- Holds 12 L of crop spray under a drone; carries its batteries and pump.
- Datum: ground, under the aircraft's centre; x right as seen from the front, y to the tail, z up.
- Hangs from four leg saddles: faces at x ±117, z 294, y ±62, leaning 22°, each with M4 screws 13 mm fore and aft.
- Legs, 18 mm thick, pass x ±158 at z 266, spreading downward by 22°.
- Battery tray, 160 x 200 mm: M4 at x ±55, y -68 and 96, z 290.
- Pump bracket beneath: M4 at x ±11, y -197 and -173, z 170.
- Filler neck: 72 mm hole at y -168, z 278.
- Cable clip: M4 at x -117, y -12, z 294.
- Spare: four M4 on top of the front wings, at x ±95 and ±116, y -98, z 266.
- Outlet and drain: 16 mm holes at y -48 and -24, z 117, for 3 mm walls.
- Landing triples an 18 kg load.
- Must drain fully and rinse clean.
- 300 a year, cheap tooling.

A hollow, closed shape at 300 a year points to rotomoulding, whose mould is cheap. HDPE stands up to crop chemicals. The wall is 3 mm. Of some 13.4 L inside, 0.9 L lies above the filler's lower edge and traps air, which leaves room for the 12 L.

The body is narrowed to 284 mm where the legs pass and swells to 324 mm in rounded wings before and behind them. Two cheeks rise beside the battery bay, and their outer faces lean 22° to meet the saddles. A nose carries the filler on top and the pump below.

The floor steps down into a sump with 35° sides that holds both outlets. Rounded inner corners rinse clean.

Level floors would hold liquid, so each one falls toward the drain. The main floor is a shallow dish round the sump, 2° steep at the sump's edge and steeper farther out. The nose's floor falls by 2° toward the main one, with level pads at the pump bracket's screws. The sump's falls by 2° toward the drain, which puts the outlet's hole 0.4 mm above z 117 and the drain's 0.4 mm below. The slopes take some 0.3 L and leave 0.5 L to spare.

A barbed drain's mouth would stand 4 mm above the sump's floor and keep some 10 mL. The drain's designer is therefore asked for an HDPE spigot with a 10 mm bore and a flange of at most 24 mm, welded into the 16 mm hole from below so that it ends flush with the sump's floor, and for a tap that fits it. Behind the bore there then stays some 0.04 mL, less than a drop.

Screws go into metal inserts, pressed hot into moulded pockets 12 mm deep. The wall runs unbroken behind each, so none can leak. Landing puts 18 × 9.81 × 3 / 8 = 66 N on each saddle screw, if they share it evenly.

The model, in build123d:

```python
"""Tank. The inserts are pressed hot into moulded pockets: the wall runs unbroken behind each."""

import functools
import math
from build123d import *

UP = (Align.CENTER, Align.CENTER, Align.MIN)
CUT = Mode.SUBTRACT
SIDES = (1, -1)


def sin(degrees):
    return math.sin(math.radians(degrees))


def cos(degrees):
    return math.cos(math.radians(degrees))


def tan(degrees):
    return math.tan(math.radians(degrees))


def corners(x, y):
    return [(x, y), (-x, y), (-x, -y), (x, -y)]


def mirrored(half):
    """A closed outline from its right half."""
    return [*half, *((-x, *rest) for x, *rest in reversed(half) if x)]


def outline(points, plane=Plane.XY):
    """A face through (x, y) corners; (x, y, r) rounds that corner."""
    with BuildSketch(plane) as sketch:
        with BuildLine():
            Polyline(*(p[:2] for p in points), close=True)
        make_face()
        for x, y, radius in (p for p in points if len(p) == 3):
            fillet(sketch.vertices().sort_by_distance((x, y, 0))[0], radius)
    return sketch.sketch


def turned(profile, mode=Mode.ADD, plane=Plane.XY):
    """Revolves (diameter, height) corners about the plane's z axis."""
    half = outline([(p[0] / 2, *p[1:]) for p in profile], Plane(plane.origin, plane.x_dir, -plane.y_dir))
    revolve(half, Axis(plane.origin, plane.z_dir), mode=mode)


def rod(start, way, diameter, length, mode=Mode.ADD):
    with Locations(Plane(start, z_dir=way)):
        Cylinder(diameter / 2, length, align=UP, mode=mode)


def hole(start, way, diameter, depth):
    rod(start, way, diameter, depth, CUT)


TANK_WALL = 3
TANK_FLOOR, TANK_BELT, TANK_TOP = 126, 192, 266
WING_X, WING_R, WING_Y = 110, 52, (-106, 130)  # centres of the four rounded wings
BOW_X, BOW_Y = 50, -116  # the front sweeps on toward the nose
TANK_WAIST, TANK_TAPER, TANK_SHOULDER = 142, 40, 24
NOSE_W, NOSE_Y, NOSE_R, NOSE_TOP, NOSE_CHIN, NOSE_FLOOR = 120, -233, 40, 278, 222, 170
NECK_Y = -168
NECK_HOLE = 72
BAY_Z, BAY_HALF, BAY_Y, CHEEK_KNEE, CHEEK_TOP = 290, 84, (-88, 118), 280, 332
LEG_LEAN = 22
LEG_Y = 62
SKID_X, SKID_Z = 258, 18
SADDLE_Z, SADDLE_STAND = 304, 27  # where the tank hangs on the legs, and how far its cheeks are from their axes
TANK_BLENDS = (6, 5, 6)  # where bay, nose and sump meet the hull
SUMP_Y, SUMP_D, SUMP_Z, SUMP_SLOPE = -36, 56, 117, 35
OUTLET_Y, DRAIN_Y = SUMP_Y - 12, SUMP_Y + 12
SCOOP_AT, SCOOP_R, SCOOP_BLEND = (100, -168, 276), 40, 8  # a round hollow in the shoulder between each front wing and the nose
FALL = 2  # degrees by which the nose's floor runs down to the hull, and the sump's to the drain
DISH_R, DISH_Z = 1200, 126.5  # the main floor is a dish round the sump; it starts above TANK_FLOOR, so that nothing level is left
NOSE_FOOT, NOSE_FALL_Y = 160, -150  # the nose is drawn down to its foot, then cut along its floor, which passes NOSE_FLOOR at this y


def leg_x(z):
    return SKID_X - (z - SKID_Z) * tan(LEG_LEAN)


def cheek_x(z, by=0):
    return leg_x(z) - (SADDLE_STAND + by) / cos(LEG_LEAN)


def falling(y, z):
    """A floor's plane, which runs down toward the tail."""
    return Plane((0, y, z), (1, 0, 0), (0, sin(FALL), cos(FALL)))


@functools.cache
def tank_body(by=0):
    """The tank as a solid: its outside, or with by = TANK_WALL the liquid's room."""
    front, rear = WING_Y
    with BuildPart() as hull:
        with BuildSketch(Plane.XY.offset(TANK_FLOOR + by)) as plan:
            with Locations((0, (front + rear) / 2)):
                Rectangle(2 * (TANK_WAIST - by), rear - front)
            with Locations((0, rear)):
                SlotCenterToCenter(2 * WING_X, 2 * (WING_R - by))
            add(offset(outline(mirrored([(BOW_X, BOW_Y), (WING_X, front)])), WING_R - by, mode=Mode.PRIVATE))
            fillet([v for v in plan.vertices() if abs(abs(v.X) - TANK_WAIST + by) < 0.01], 25 + by)
        extrude(amount=TANK_TOP - TANK_FLOOR - 2 * by)
        top = hull.faces().sort_by(Axis.Z)[-1]
        chamfer(top.edges(), TANK_SHOULDER - by * tan(22.5) * math.sqrt(2))
        bottom = hull.faces().sort_by(Axis.Z)[0]
        rise = TANK_BELT - TANK_FLOOR
        slope = math.degrees(math.atan2(TANK_TAPER, rise))
        rise -= by * (1 - tan(slope / 2))
        chamfer(bottom.edges(), rise * tan(slope), rise, reference=bottom)
        # The sphere is turned to keep its seam off the floor
        add(Pos(0, SUMP_Y, DISH_Z + DISH_R) * Solid.make_sphere(DISH_R - by).rotate(Axis.X, 90), mode=Mode.INTERSECT)
        fillet([e for e in hull.edges() if e.bounding_box().size.Z < 0.01 or e.bounding_box().max.Z < TANK_BELT - 20], 14 - by)
    with BuildPart() as nose:
        with BuildSketch(Plane.XY.offset(NOSE_FOOT + by)):
            with Locations((0, NOSE_Y + 100)):
                RectangleRounded(NOSE_W - 2 * by, 200 - 2 * by, NOSE_R - by)
        extrude(amount=NOSE_TOP - NOSE_FOOT - 2 * by)
        bottom = nose.faces().sort_by(Axis.Z)[0]
        rise, slope = NOSE_CHIN - NOSE_FOOT, 28
        rise -= by * (1 - tan(slope / 2))
        chamfer(bottom.edges(), rise * tan(slope), rise, reference=bottom)
        split(bisect_by=falling(NOSE_FALL_Y, NOSE_FLOOR).offset(by), keep=Keep.TOP)
        fillet([e for e in nose.edges() if e.bounding_box().size.Z < 0.01 or e.bounding_box().max.Z < NOSE_CHIN - 20], 8 - by)
    with BuildPart() as bay:
        foot, top = TANK_TOP - 30, CHEEK_TOP - by
        knee = CHEEK_KNEE - by * tan(LEG_LEAN / 2)
        half = [(cheek_x(knee, by), foot), (cheek_x(knee, by), knee, 12 - by), (cheek_x(top, by), top, 7 - by), (BAY_HALF + by, top, 7 - by), (BAY_HALF + by - 1, BAY_Z - by, 3 + by)]
        extrude(outline(mirrored(half), Plane.XZ.offset(-BAY_Y[0] - by)), BAY_Y[1] - BAY_Y[0] - 2 * by, dir=(0, 1, 0))
        ends = bay.faces().filter_by(Axis.Y).edges()
        fillet([e for e in ends if e.bounding_box().max.Z > foot + 1], 6 - by)
    with BuildPart() as sump:
        floor = SUMP_D - 2 * by * tan(SUMP_SLOPE / 2)
        turned([(0, by), (floor, by, 8 - by), (floor + 2 * 20 / tan(SUMP_SLOPE), by + 20), (0, by + 20)], plane=falling(SUMP_Y, SUMP_Z))
    with BuildPart() as body:
        add(hull.part)
        for lump, blend in zip((bay, nose, sump), TANK_BLENDS):
            before = body.part
            add(lump.part)
            fillet(new_edges(before, lump.part, combined=body.part), blend + by)
        for side in SIDES:
            before, scoop = body.part, Pos(side * SCOOP_AT[0], *SCOOP_AT[1:]) * Solid.make_sphere(SCOOP_R + by).rotate(Axis.Z, -90)
            add(scoop, mode=CUT)
            fillet(new_edges(before, scoop, combined=body.part), SCOOP_BLEND - by)
    return body.part


SADDLE_SCREWS = 13  # either side of a leg
INSERT_D = 7
POCKET_L = 12
WING_INSERTS = [(side * x, -98) for side in SIDES for x in (95, 116)]
TRAY_Y = 14
TRAY_SCREWS = [(x, TRAY_Y + y) for x, y in corners(55, 82)]
PUMP_Y = -185
HANGER_SCREWS = [(x, PUMP_Y + y) for x, y in corners(11, 12)]
HANGER_PAD = 15  # level pads for the pump bracket, under the nose's sloping floor
OUTLET_HOLE = 16


def leg_frame(side, end):
    """Origin on the skid's axis, z up the leg, x outward."""
    return Location(Plane((side * SKID_X, end * LEG_Y, SKID_Z), (side * cos(LEG_LEAN), 0, sin(LEG_LEAN)), (-side * sin(LEG_LEAN), 0, cos(LEG_LEAN))))


def saddle_frame(side, end):
    """On the leg's axis: x along the leg, z outward."""
    return leg_frame(side, end) * Pos(0, 0, (SADDLE_Z - SKID_Z) / cos(LEG_LEAN)) * Rot(0, 90, 0)


CABLE_CLIP, CLIP_REACH = saddle_frame(-1, 0) * Location((0, 0, -SADDLE_STAND), (0, 0, 90)), 12  # on the left cheek


def insert_seats():
    """Where the tank's threaded inserts sit, with z pointing out of the wall."""
    return [*(saddle_frame(*leg) * Pos(0, way * SADDLE_SCREWS, -SADDLE_STAND) for leg in corners(1, 1) for way in SIDES),
            *(Pos(x, y, BAY_Z) for x, y in TRAY_SCREWS),
            *(Location((x, y, NOSE_FLOOR), (180, 0, 0)) for x, y in HANGER_SCREWS),
            *(Pos(x, y, TANK_TOP) for x, y in WING_INSERTS),
            CABLE_CLIP * Pos(CLIP_REACH, 0, 0)]


def insert_room(wall=0):
    """An insert's pocket, or with a wall's thickness the boss that melts on round the mould's pin."""
    top, across = -wall / 2, INSERT_D - 0.04 + 2 * wall
    with BuildPart() as room:
        turned([(0, top), (across, top), (across, -POCKET_L - wall, *[wall] * bool(wall)), (0, -POCKET_L - wall)])
    return room.part


with BuildPart() as tank:
    add(tank_body())
    add(tank_body(TANK_WALL), mode=CUT)
    for x, y in HANGER_SCREWS:
        rod((x, y, NOSE_FLOOR), (0, 0, 1), HANGER_PAD, TANK_WALL)
    add([seat * insert_room(TANK_WALL) for seat in insert_seats()])
    add([seat * insert_room() for seat in insert_seats()], mode=CUT)
    hole((0, NECK_Y, NOSE_TOP + 1), (0, 0, -1), NECK_HOLE, TANK_WALL + 2)
    for y in (OUTLET_Y, DRAIN_Y):
        hole((0, y, SUMP_Z - 1), (0, 0, 1), OUTLET_HOLE, TANK_WALL + 2)

result = tank.part
```
